A pallet truck's lift cylinder pushes up on its fork frame through a pair of these lugs.

- Datum: the axis of the cylinder's upper pin, 25 mm in diameter.
- The cylinder's eye is 30 mm wide. The lugs' inner faces stand 32 mm apart, and the pin holds 56 mm over both.
- A hollow cross beam, 100 deep and 80 high with 12 mm corners, lies behind the pin at the same height. Its front face is 111 mm from the axis.
- The beam's back lies against an upright heel plate, whose face is 211 mm from the axis.
- Two inductive switches, 18 mm across, sense one lug's outer face from 3 mm away, 58 mm behind the axis: one is 38 mm below the axis when the forks are down, the other 38 mm above it when they are up.
- Load: upward on the pair, about 21 kN at every full lift and 27.4 kN when the relief valve opens.
- Indoors, on a welded frame; 600 lugs a year.

Each lug takes 13.7 kN at 111 mm from the beam. I do not want that moment to hang on one seam at the beam's front face, so the lug saddles the beam. Its two arms reach over and under it, back to the heel plate, and can be welded along their length.

It is laser-cut from 12 mm S355, which fills the space between the eye and the pin's ends. The slot is 82 high, because structural tube of 80 may measure 80.8, and over such a beam a slot of 80.4 would not go. A beam of exactly 80 has 1 mm above and below it, and the seams bridge that gap.

The outline grows from 40 mm high at the nose to 120 at the beam, as the bending moment does. Where the slot begins, only the two arms are left, and the stress is 13 700 × 111 × 60/(120³ − 82³) = 78 MPa. About 15 mm of metal remains round the pin hole. The laser cuts that hole at 24 mm. The lugs are held in line on a bar for welding, and the hole is then reamed through both to the 25 mm drawn, so that the pin goes in straight.

CAD program (build123d, mm):

```python
"""Ram lug, drawn in the truck's coordinates: x runs back toward the heel plate, y up from the floor, and the pin's axis is at (622, 400)."""

from build123d import *

HEEL_Y = 845
HEEL_T = 12
HEEL_FRONT = HEEL_Y - HEEL_T
BEAM_DEEP = 100
BEAM_H = 80
BEAM_R = 12
PIN_D = 25
RIB_T = 12
RAM_Y = 622
RAM_FOOT_Z = 75
RAM_CLOSED = 325
RAM_TOP_Z = RAM_FOOT_Z + RAM_CLOSED


def shifted(points, dx=0, dy=0):
    return [(p[0] + dx, p[1] + dy, *p[2:]) for p in points]


def outline(corners):
    """A face through corners (x, y) or (x, y, radius)."""
    if sum(a[0] * b[1] - a[1] * b[0] for a, b in zip(corners, [*corners[1:], corners[0]])) < 0:
        corners = corners[::-1]
    with BuildSketch() as flat:
        Polygon(*(c[:2] for c in corners), align=None)
        for c in corners:
            if len(c) > 2:
                fillet(flat.vertices().sort_by_distance((*c[:2], 0))[0], c[2])
    return flat.sketch


def holes(d, points):
    """Round holes in the sketch being drawn."""
    with Locations(*points):
        Circle(d / 2, mode=Mode.SUBTRACT)


front, high = HEEL_FRONT - BEAM_DEEP, BEAM_H / 2 + 1  # the beam's tube may be 0.8 oversize
half = [(RAM_Y - 28, 20, 24), (front - 8, 60, 30), (HEEL_FRONT, 60), (HEEL_FRONT, high), (front, high, BEAM_R - 2)]
with BuildPart() as lug:
    with BuildSketch():
        add(outline(shifted(half + [(p[0], -p[1], *p[2:]) for p in reversed(half)], 0, RAM_TOP_Z)))
        holes(PIN_D, [(RAM_Y, RAM_TOP_Z)])
    extrude(amount=RIB_T)

result = lug.part
```
